Design the fixed foot of a welding robot, 300 a year. Datum: centre of the underside, z up, y to the rear.

- Floor plate: four M16 on a 250 mm square; 10 mm pins at (138, −95) and (−138, 95).
- Slewing reducer: sits at z 66 on a 160 mm hub, with eight M10 on 128 mm, the first 22.5° from x, screwed from below, and a pin with a 6 mm shank at (64, 0). Its case turns above z 76, 91 mm in radius, with screw heads out to 111 mm above z 92. Above z 100 moving parts sweep 136 mm radius; above z 168 everything turns.
- Cable tube: 60 mm, on the axis, flanged against z 46 from below.
- Connector panel: 226 x 104 mm at y 245, centred on z 66. A 30 mm harness runs from it to the tube.
- Underside: closed by a 284 mm disc.
- Stop pin: 20 mm, at 125 mm radius, 256° from x. A runaway hits it with about 27 kN between z 106 and 122.
- Turret: its underside, at z 168, has a zero notch for a 6 mm gauge at 180° from x; the foot needs one to match.

Peak loads are 6,000 N m tilting and 1,225 N m twisting. Dirty water runs down inside.

The shape joins a round seat, a square foot and a hollow connector box, so I cast it in ductile iron round one core. At 300 a year the pattern pays. The foot, reducer seat and panel face are milled.

The reducer sits on a deck inside a 300 mm drum. Below the deck the drum wall is about 10 mm. Tilting gives 6,000,000 / (π x 144.5² x 10) = 9.1 MPa in the plain ring, so strength does not set the wall. The deck works harder: it is 12 mm thick and spans 46 mm from the reducer's boss, 92 mm in radius, to the drum. Tilting loads the boss's edge with up to 6,000,000 / (π x 92²) = 226 N/mm. A strip held at both ends then bends with 226 x 46 / 2 = 5,200 N mm per mm of width, which gives 6 x 5,200 / 12² = 217 MPa. EN-GJS-500-7 yields at 320 MPa, 1.5 times that, so the iron must be of that grade at least. Above the deck the drum only guards the reducer and carries a zero notch, and its inside stays clear of the 136 mm sweep.

The foot is 304 mm square and 24 mm thick. Reliefs 3 mm high in the middle of three sides keep its contact near the bolts in front and at the sides; behind, the floor of the connector box is milled in the same plane and rests on the plate too. The stop pin gets a hole 40 mm deep in its own 44 mm boss, with an 8 mm hole beneath for driving out a bent pin. Two 8 mm holes just above the deck drain the water.

CAD program (CadQuery, mm):

```python
"""Base."""

import math
import cadquery as cq

SHANK_D = {4: 3, 5: 3, 6: 4, 8: 6, 10: 6}  # a diamond pin is stepped: its head stands on the face, shut in by the blind hole over it
SQUEEZED = 1.6
STOCK = 3  # machining stock on castings
DRAFT = 1.5
SLOPE = math.tan(math.radians(DRAFT))
LEAST_SLOPE = 0.019  # on tall cast faces
PITCH = {3: 0.5, 4: 0.7, 5: 0.8, 6: 1, 8: 1.25, 10: 1.5, 12: 1.75, 16: 2}
CLEAR = {3: 3.4, 4: 4.5, 5: 5.5, 6: 6.6, 8: 9, 10: 11, 12: 13.5, 16: 17.5}
SINK_D = {3: 6.5, 4: 8, 5: 10, 6: 11, 8: 15, 10: 18, 12: 20, 16: 32}
POINT = 140  # drills
MARK_W = 6  # the blade gauge that sets the zeros


def flat(z, way=1, x=0, y=0):
    return cq.Plane((x, y, z), (1, 0, 0), (0, 0, way))


def along(y, way=1, x=0, z=0):
    return cq.Plane((x, y, z), (1, 0, 0), (0, way, 0))


def polar(r, angle):
    return r * math.cos(math.radians(angle)), r * math.sin(math.radians(angle))


def ring(pcd, n, start=0):
    return [polar(pcd / 2, start + 360 * k / n) for k in range(n)]


# the reducer's output
HUB_D = 160
OUT_PCD, OUT_N, OUT_M = 128, 8, 10
OUT_DOWEL = 8  # in the output, on its bolt circle
STOP_PIN_D = 20

FOOT_W, FOOT_T, FOOT_BOLTS = 304, 24, 250
RELIEF_W, RELIEF_H = 60, 3  # in the middle of the foot's sides
DRUM_R, DRUM_H, DRUM_WALL = 150, 165, 7
BOX_W, BOX_Y, BOX_H, BOX_R = 304, (146, 244), 128, 22
BOX_WALL, BOX_FLOOR = 8, 12
HARNESS_D = 30
DECK = (50, 62)
DECK_BOSS_R, J1_Z, DECK_UNDER = 92, 66, 46  # the carrier's seat, and the face under it
TUBE_D = 60
COVER_D, COVER_T, COVER_SUNK = 284, 2, 5
PANEL_W = 226
PANEL_H = 104
PANEL_Y = 245
PANEL_Z = 66
WINDOW_W, WINDOW_H = 196, 76
J1_MOTOR_ANGLE = 76
J1_STOP_R = 125
J1_STOP_Z = 64
J1_STOP_BOSS, J1_STOP_UNDER = 44, 16  # its boss, and where that ends under the deck
J1_STOP = polar(J1_STOP_R, J1_MOTOR_ANGLE + 180)
WEEP_ANGLES, WEEP_D = (150, 190), 8  # they drain the well round the reducer
FOOT_PINS = [(138, -95), (-138, 95)]


def drafted(w, h, r, on, height, inward=SLOPE):
    """A prism on a rounded rectangle that narrows by inward for each millimetre of its height."""
    step = inward * height
    bottom = cq.Sketch().rect(w, h).vertices().fillet(r)
    top = cq.Sketch().rect(w - 2 * step, h - 2 * step).vertices().fillet(r - step)
    return cq.Workplane(on).placeSketch(bottom, top.moved(cq.Location(cq.Vector(0, 0, height)))).loft(ruled=True)


def boss(on, d, height, edge):
    """A round cast boss with its draft: d at the top, rising from the plane."""
    cone = cq.Solid.makeCone(d / 2 + SLOPE * height, d / 2, height, on.origin, on.zDir)
    return cq.Workplane(obj=cone).faces(cq.selectors.DirectionMinMaxSelector(on.zDir)).edges().fillet(edge)


def through(face, at, d, depth):
    return cq.Workplane(face).pushPoints(at).circle(d / 2).extrude(-depth)


def blind(face, at, d, depth, drill_d, deep):
    """Holes of d, and under them the rest of the drilled holes with their points."""
    tip = deep + drill_d / 2 / math.tan(math.radians(POINT / 2))
    tool = (
        cq.Workplane("XZ")
        .polyline([(0, 0.5), (d / 2, 0.5), (d / 2, -depth), (drill_d / 2, -depth), (drill_d / 2, -deep), (0, -tip)])
        .close()
        .revolve(360, (0, 0, 0), (0, 1, 0))
        .val()
    )
    return cq.Workplane(face).pushPoints(at).eachpoint(lambda loc: tool.moved(loc), useLocalCoordinates=True)


def tapped(face, at, m, depth):
    return blind(face, at, m, depth, m - PITCH[m], depth + 3 * PITCH[m])


def reamed(face, at, d, depth):
    return blind(face, at, d, depth, d - 0.2, depth + 1)


def base_room():
    """The cored room of the connector box, its way to the cable tube, and its window."""
    room = (
        cq.Workplane(flat(BOX_FLOOR, y=sum(BOX_Y) / 2))
        .rect(BOX_W - 2 * BOX_WALL, BOX_Y[1] - BOX_Y[0] - 2 * BOX_WALL)
        .extrude(BOX_H - BOX_WALL - BOX_FLOOR)
        .edges("|Z").fillet(BOX_R - BOX_WALL)
        .faces("|Z").edges().fillet(4)
    )
    way = cq.Workplane(along(112, z=29.5)).rect(110, 33).extrude(56).edges("|Y").fillet(8)
    window = cq.Workplane(along(BOX_Y[1] - 20, z=PANEL_Z)).rect(WINDOW_W, WINDOW_H).extrude(50).edges("|Y").fillet(10)
    return room.union(way).union(window)


def base_drum():
    """The drum with its deck, turned about z."""
    inside = DRUM_R - DRUM_WALL - 4
    drum = [(27, DECK_UNDER - STOCK), (DECK_BOSS_R - 8, DECK_UNDER - STOCK, 2), (DECK_BOSS_R, DECK[0], 4), (inside - 1, DECK[0], 6), (inside + 1, -STOCK),
            (DRUM_R, -STOCK), (DRUM_R - 4, DRUM_H, 3), (inside + 1, DRUM_H, 3), (inside - 1.5, DECK[1], 6), (DECK_BOSS_R + 1, DECK[1], 4),
            (DECK_BOSS_R, J1_Z + 8), (77, J1_Z + 8), (76, J1_Z + STOCK), (28.5, J1_Z + STOCK)]
    section = cq.Sketch().polygon([p[:2] for p in drum + drum[:1]])
    for x, y, *radius in drum:
        if radius:
            section = section.reset().vertices(cq.selectors.NearestToPointSelector((x, y, 0))).fillet(radius[0])
    return cq.Workplane("XZ").placeSketch(section.reset()).revolve(360, (0, 0, 0), (0, 1, 0))


def base_casting():
    foot = drafted(FOOT_W + 1, FOOT_W + 1, 8, flat(-STOCK), FOOT_T + STOCK).faces(">Z").edges().fillet(2)
    box = drafted(BOX_W + 2, BOX_Y[1] - BOX_Y[0] + 2, BOX_R, flat(-STOCK, y=sum(BOX_Y) / 2), BOX_H + STOCK, LEAST_SLOPE)
    casting = (
        foot.union(box.faces(">Z").edges().fillet(6))
        .union(drafted(150, 50, 6, flat(-STOCK, y=BOX_Y[0] - 8), BOX_H + STOCK))
        .union(drafted(PANEL_W + 12, 20, 3, flat(-STOCK, y=PANEL_Y + STOCK - 8), PANEL_Z + PANEL_H / 2 + 5, LEAST_SLOPE))
        .cut(cq.Workplane(flat(-STOCK)).circle(DRUM_R - 7.5).extrude(DRUM_H))
        .union(base_drum())
    )
    lug = drafted(22, 14, 5, flat(DECK[0] + 2, -1, 262 / 2 + 4), DECK[0] + 2)
    for angle in (45, 135, 225, 315):  # lugs for the cover
        casting = casting.union(lug.rotate((0, 0, 0), (0, 0, 1), angle))
    return (
        casting.union(boss(flat(DECK[0] + 2, -1, *J1_STOP), J1_STOP_BOSS, DECK[0] + 2 - J1_STOP_UNDER, 4))
        .union(boss(flat(DECK[1] - 2, 1, *J1_STOP), J1_STOP_BOSS - 6, J1_STOP_Z + 4 - DECK[1], 2))
        .cut(base_room())
    )


# machined flats
base = (
    base_casting()
    .cut(cq.Workplane(flat(0, -1)).rect(2 * FOOT_W, 2 * FOOT_W).extrude(2 * STOCK))
    .cut(cq.Workplane(flat(DECK_UNDER, -1)).circle(DECK_BOSS_R).extrude(2 * STOCK))
    .cut(cq.Workplane(flat(J1_Z + 5)).circle(DECK_BOSS_R + 4).extrude(2 * STOCK))
    .cut(cq.Workplane(flat(J1_STOP_Z, 1, *J1_STOP)).circle((STOP_PIN_D + 3) / 2).extrude(2 * STOCK))
    .cut(cq.Workplane(along(PANEL_Y, z=PANEL_Z)).rect(BOX_W, 2 * BOX_H).extrude(2 * STOCK))
    .cut(cq.Workplane(flat(RELIEF_H, -1)).rect(2 * FOOT_W, RELIEF_W).extrude(2 * STOCK))
    .cut(cq.Workplane(flat(RELIEF_H, -1, y=-FOOT_W / 2)).rect(RELIEF_W, 40).extrude(2 * STOCK))
)

# seats of the cover, the carrier and the tube, and the step that holds the tube's O-ring
carrier_seat = (
    cq.Workplane("XZ")
    .polyline([(0, J1_Z), (HUB_D / 2, J1_Z), (HUB_D / 2, J1_Z + 4), (HUB_D / 2 + 1, J1_Z + 5), (HUB_D / 2 + 1, J1_Z + 9), (0, J1_Z + 9)])
    .close()
    .revolve(360, (0, 0, 0), (0, 1, 0))
)
base = (
    base.cut(cq.Workplane(flat(0)).circle(COVER_D / 2 + 1).extrude(COVER_SUNK + COVER_T))
    .cut(carrier_seat)
    .cut(cq.Workplane(flat(DECK_UNDER)).circle(TUBE_D / 2).extrude(J1_Z - DECK_UNDER))
    .cut(cq.Workplane(flat(DECK_UNDER)).circle((TUBE_D + 5.4) / 2).extrude(SQUEEZED))
)

# the foot's screws and dowels
base = (
    base.copyWorkplane(cq.Workplane(flat(FOOT_T)))
    .rarray(FOOT_BOLTS, FOOT_BOLTS, 2, 2)
    .cboreHole(CLEAR[16], SINK_D[16], 4.5)
    .cut(reamed(flat(0, -1), [(x, -y) for x, y in FOOT_PINS], 10, 12))
)

# the deck, the cover and the panel
panel_taps = [(i * (PANEL_W - 14) / 2, j * (PANEL_H - 14) / 2) for i, j in ((1, 1), (-1, 1), (-1, -1), (1, -1))]
base = (
    base.cut(through(flat(DECK_UNDER, -1), ring(OUT_PCD, OUT_N, 180 / OUT_N), CLEAR[OUT_M], J1_Z - DECK_UNDER))
    .cut(through(flat(J1_Z), [(OUT_PCD / 2, 0)], SHANK_D[OUT_DOWEL], J1_Z - DECK_UNDER))
    .cut(tapped(flat(DECK_UNDER, -1), ring(76, 4, 45), 4, 8))
    .cut(tapped(flat(COVER_SUNK + COVER_T, -1), ring(262, 4, 45), 4, 9))
    .cut(through(along(PANEL_Y, z=PANEL_Z), panel_taps, 4, 12))
)

# the stop pin, the harness clip and the earth
base = (
    base.cut(reamed(flat(J1_STOP_Z, 1, *J1_STOP), [(0, 0)], STOP_PIN_D, 40))
    .cut(through(flat(J1_STOP_UNDER, -1, *J1_STOP), [(0, 0)], 8, 6))  # a bent pin is driven out through it
    .cut(tapped(flat(DECK_UNDER, -1), [(HARNESS_D / 2 + 8.5, -76)], 6, 12))
    .cut(tapped(flat(DECK_UNDER, -1), [(-32, -72)], 5, 11))
)

for angle in WEEP_ANGLES:
    face = cq.Plane((*polar(DRUM_R, angle), DECK[1] + WEEP_D / 2 + 0.5), (0, 0, 1), (*polar(1, angle), 0))
    base = base.cut(through(face, [(0, 0)], WEEP_D, 20))

# the zero notch
base = base.cut(cq.Workplane(flat(DRUM_H - 4, 1, 7 - DRUM_R)).rect(16, MARK_W).extrude(4 + STOCK).edges("|Z").fillet(2.2))

result = base
```
